When a farm worker fills a drone's spray tank, leaves, grit and lumps of powder must stay out. The basket hangs in the filler opening, which has a 112 mm bore with a recess at the top, 117 mm across and 2 mm deep. The cap's foam gasket seals on the face around that recess, so nothing may stand above it. Up to 70 mm of depth is free below the face. Filling runs at up to 30 l/min from a can or hose, and a finer filter follows at the tank's outlet. On the standing drone the filler leans 11° backward, and while the tank fills, its air can leave only by this opening. The basket is lifted out and rinsed by hand, and it meets concentrated pesticide. Production is 2,000 a year.

Polypropylene stands the chemicals, and injection moulding forms all the slots at once. The rim is 116 mm across and 2 mm thick, so it fills the recess flush and leaves the gasket its seat.

Below the rim the basket is 60 mm deep. It narrows from 110 to 86 mm, so it comes free of the bore easily and draws from the mould. Its grip is an upright rib on the middle of the floor, 16 mm wide, 50 mm high and 2 mm thick at its top, with half a degree of draft on each side. Without it the hand would have no hold: the rim lies flush with only 0.5 mm around it, and the smooth wall flares by 11°, so wet gloves would slip off it. The rib ends 10 mm below the opening's face, clear of the cap. The side wall is about 1.6 mm thick and has no openings below its upper edge, which would need slides.

All the slots are in the 1.6 mm floor: 12 in an inner ring and 30 in an outer one, each 15 × 2 mm. They open about 1,220 mm². In the leaning filler the basket brims with about 45 mm of liquid above the middle of its floor. The pressure of the tank's air takes up about 8 mm of that, and the flow is then about 0.6 × 0.85 m/s × 1,220 mm² = 0.62 l/s, or 37 l/min. That leaves room for some blocked slots at 30 l/min. The slots run radially, with at least 2.5 mm of solid floor between them, and the middle of the floor stays whole for the grip. The mould's gate lies under the grip's foot, which is 2.9 mm thick, and so keeps it well fed.

The tank's air leaves by four notches in the upper edge, each 15 mm wide, through the rim and the wall down to 2.5 mm below the rim's underside. Without them it would have no proper way out: at 30 l/min about 24 mm of liquid would cover the slots, and the rim lies on the recess's floor, so air would bubble up through the liquid, slow the filling and perhaps spit pesticide at the worker. The wall stands 1.5 mm from the bore there, and 2 mm where the basket lies to one side of its recess, so they are no coarser than the slots. They open 4 × 15 × 1.5 = 90 mm²; 0.5 l/s of air then needs only about 50 Pa, or 5 mm of liquid. At 30 l/min the liquid thus stands about 29 mm deep, and the notches stay clear of it. They are open at the top, so they need no slides. They lower the brim by about 4 mm.

The part in CadQuery (millimetres):

```python
"""Strainer; z = 0 is the underside of its rim, 2 mm below the face of the filler opening."""

import cadquery as cq

NECK_D = 130
COLLAR_WALL = 9

STRAINER_T = 2
STRAINER_DEPTH = 60
STRAINER_R, STRAINER_RIM = NECK_D / 2 - COLLAR_WALL - 1, NECK_D / 2 - COLLAR_WALL + 2
GRIP = (16.9, 2.9, 50)  # width and thickness at its foot, and height
NOTCH_W, NOTCH_DEPTH = 15, 2.5  # the depth is from the rim's underside

r, floor = STRAINER_R, -STRAINER_DEPTH
part = (
    cq.Workplane("XZ")
    .polyline([(0, floor), (r - 12, floor), (r, 0), (STRAINER_RIM, 0), (STRAINER_RIM, STRAINER_T), (r - 1.2, STRAINER_T), (r - 13.3, floor + 1.6), (0, floor + 1.6)])
    .close()
    .revolve(360, (0, 0), (0, 1))
)

for radius, count in ((17, 12), (34.5, 30)):
    slots = (
        cq.Workplane("XY", origin=(0, 0, floor))
        .polarArray(radius, 0, 360, count)
        .slot2D(15, 2)
        .extrude(1.6)
    )
    part = part.cut(slots)

# a rib to lift the basket by
grip = cq.Workplane("XY", origin=(0, 0, floor + 1.6)).rect(*GRIP[:2]).extrude(GRIP[2], taper=0.5)
part = part.union(grip)

# notches let the tank's air out
notches = (
    cq.Workplane("XY", origin=(0, 0, -NOTCH_DEPTH))
    .polarArray(r, 0, 360, 4)
    .rect(10, NOTCH_W)
    .extrude(10, taper=-1)
)
part = part.cut(notches)

result = part
```
